Four propellers on a small indoor quadcopter need a bumper round the outside. Take the aircraft's centre and the underside of its arms as datum. The propellers are 48.3 mm across, centred at x and y of ±25.46 mm, and turn between 11.6 and 16.1 mm above the datum. The guard hangs on the tips of four diagonal arms, 1.9 mm thick, each with a 2.2 mm hole at 48 mm radius. Landing feet under the arms reach out to 44.5 mm radius, and the floor is 16 mm below.

It must go on and come off with the motors and arms in place. A separate piece already screens the propellers on the side toward the centre; it reaches 30.3 mm from the centre along x and y. At the rear, toward +y, the battery connector hangs on its flexible lead, 32 to 43 mm from the centre and 5 to 11 mm below the datum. The worst load is a 10 N knock against a wall at a corner, with the blades turning. The whole must stay inside 120 mm square. Yearly need: 300.

A guard that hits walls should bend before it breaks, so it is PA12 sintered from powder. That process needs no supports under the legs, and the strength is nearly the same in every direction.

One band of four lobes runs round the outside, 2 mm thick and 6.4 mm tall, from 10.1 to 16.5 mm above the datum, so it covers the blades' full height. It stands 2.45 mm off the tips and measures 108 mm across. The lobes are open toward the centre, which lets the guard rise past the arms from below. The battery must first be unplugged and taken off from under the arms, and the connector on the aircraft folded forward into its place, or the band catches on it.

Eight legs drop from the band and meet in pairs at four eyes under the arm tips. Each eye is 4 mm deep with a 1.7 mm pilot for a tapping screw. Between two legs the band spans 34.7 mm. As a straight beam it would give about 1.3 mm under 10 N, roughly half the gap. The legs' own bending comes on top and needs a test.

The model, in FreeCAD:

```python
"""Guard. One band of four lobes; eight legs meet in pairs at the eyes under the arms' tips.

z = 0 is the floor; the underside of the arms, the brief's datum, is at z = 16.
"""

import FreeCAD as App
import Part
from FreeCAD import Vector
from math import cos, radians, sin

MOTOR_R = 36  # centre to each motor
ARMS = (45, 135, 225, 315)
M2_PILOT = 1.7
FOOT_H = 16
FRAME_T = 1.9
DECK = FOOT_H + FRAME_T
TIP_AT = 48
LOBE_R, BAND_T, BAND_H, BAND_TOP, BAND_ROUND = 26.6, 2, 6.4, DECK + 14.6, 0.8
CUSP_AT = 34.2
POST_ANGLE, POST_W, POST_T, POST_Z, POST_FLARE = 39, 3.4, 2.5, DECK - 2.3, 0.6
STRUT_W, STRUT_H, ELBOW = 2.8, 2.7, 1.5
EYE_R, EYE_H, STRUT_LEVEL = 2.9, 4, 4
ORIGIN, Z = Vector(0, 0, 0), Vector(0, 0, 1)


def polar(r, angle):
    return r * cos(radians(angle)), r * sin(radians(angle))


def polygon(points):
    return Part.Face(Part.makePolygon(points + points[:1]))


def guard_leg(side):
    """A post under the band and its strut, which deepens toward the eye and runs level under the arm; about the motor's axis."""
    turn, band_bottom, outside = side * POST_ANGLE, BAND_TOP - BAND_H, LOBE_R + BAND_T
    knee, eye = Vector(*polar(LOBE_R + BAND_T / 2 - 0.4, turn), 0), Vector(TIP_AT - MOTOR_R, 0, 0)
    way, reach = (knee - eye).normalize(), (knee - eye).Length

    half, wide = POST_W / 2, POST_W / 2 + POST_FLARE
    post = polygon([Vector(0, y, z) for y, z in (
        (-half, POST_Z), (half, POST_Z), (half, band_bottom - POST_FLARE), (wide + 1, band_bottom + 1),
        (-wide - 1, band_bottom + 1), (-half, band_bottom - POST_FLARE))]).extrude(Vector(outside + 1, 0, 0))
    post.rotate(ORIGIN, Z, turn)
    inside = outside - 0.1 - POST_T
    ring = polygon([Vector(x, 0, z) for x, z in (
        (inside, 0), (outside - 0.1, 0), (outside - 0.1, BAND_TOP), (LOBE_R + 0.1, BAND_TOP),
        (LOBE_R + 0.1, band_bottom + POST_FLARE), (inside, band_bottom - POST_FLARE))]).revolve(ORIGIN, Z, 360)
    post = post.common(ring)

    top = POST_Z + STRUT_H
    across = way.cross(Z) * STRUT_W
    strut = polygon([eye + way * x + Z * z - across * 0.5 for x, z in (
        (0, FOOT_H - EYE_H), (EYE_R, FOOT_H - EYE_H), (reach - 2, POST_Z), (reach, POST_Z),
        (reach, top + ELBOW + 0.6), (reach - ELBOW - 0.6, top),
        (STRUT_LEVEL, FOOT_H), (0, FOOT_H))]).extrude(across)
    return post.fuse(strut).removeSplitter()


def band_profile():
    """The band's section in XZ, with its four corners rounded."""
    left, right = LOBE_R + BAND_ROUND, LOBE_R + BAND_T - BAND_ROUND
    low, high = BAND_TOP - BAND_H + BAND_ROUND, BAND_TOP - BAND_ROUND
    arcs = []
    for x, z, start in ((left, low, 180), (right, low, 270), (right, high, 0), (left, high, 90)):
        points = []
        for angle in (start, start + 45, start + 90):
            dx, dz = polar(BAND_ROUND, angle)
            points.append(Vector(x + dx, 0, z + dz))
        arcs.append(points)
    edges = []
    for i, points in enumerate(arcs):
        edges.append(Part.LineSegment(arcs[i - 1][2], points[0]).toShape())
        edges.append(Part.Arc(*points).toShape())
    return Part.Face(Part.Wire(edges))


legs = [guard_leg(side) for side in (1, -1)]

band = band_profile().revolve(ORIGIN, Z, 320)
band.rotate(ORIGIN, Z, -160)
quarter = polygon([Vector(x, y, 0) for x, y in (
    (CUSP_AT, 0), (2 * MOTOR_R, 0), (2 * MOTOR_R, 2 * MOTOR_R), (0, 2 * MOTOR_R),
    (0, CUSP_AT), (CUSP_AT, CUSP_AT))]).extrude(Vector(0, 0, 2 * BAND_TOP))
quarter.rotate(ORIGIN, Z, -45)
quarter.translate(Vector(-MOTOR_R, 0, 0))
band = band.common(quarter)

eye_at = Vector(TIP_AT - MOTOR_R, 0, FOOT_H - EYE_H)
eye = Part.makeCylinder(EYE_R, EYE_H, eye_at)
eye.rotate(eye_at, Z, 45)  # keeps the seam inside a strut
pilot = Part.makeCylinder(M2_PILOT / 2, EYE_H + 2, eye_at - Z)
lobe = band.multiFuse(legs + [eye]).removeSplitter().cut(pilot)

lobe.translate(Vector(MOTOR_R, 0, 0))
lobes = [lobe.rotated(ORIGIN, Z, angle) for angle in ARMS]
guard = lobes[0].multiFuse(lobes[1:]).removeSplitter()

result = guard
Part.show(result)
```
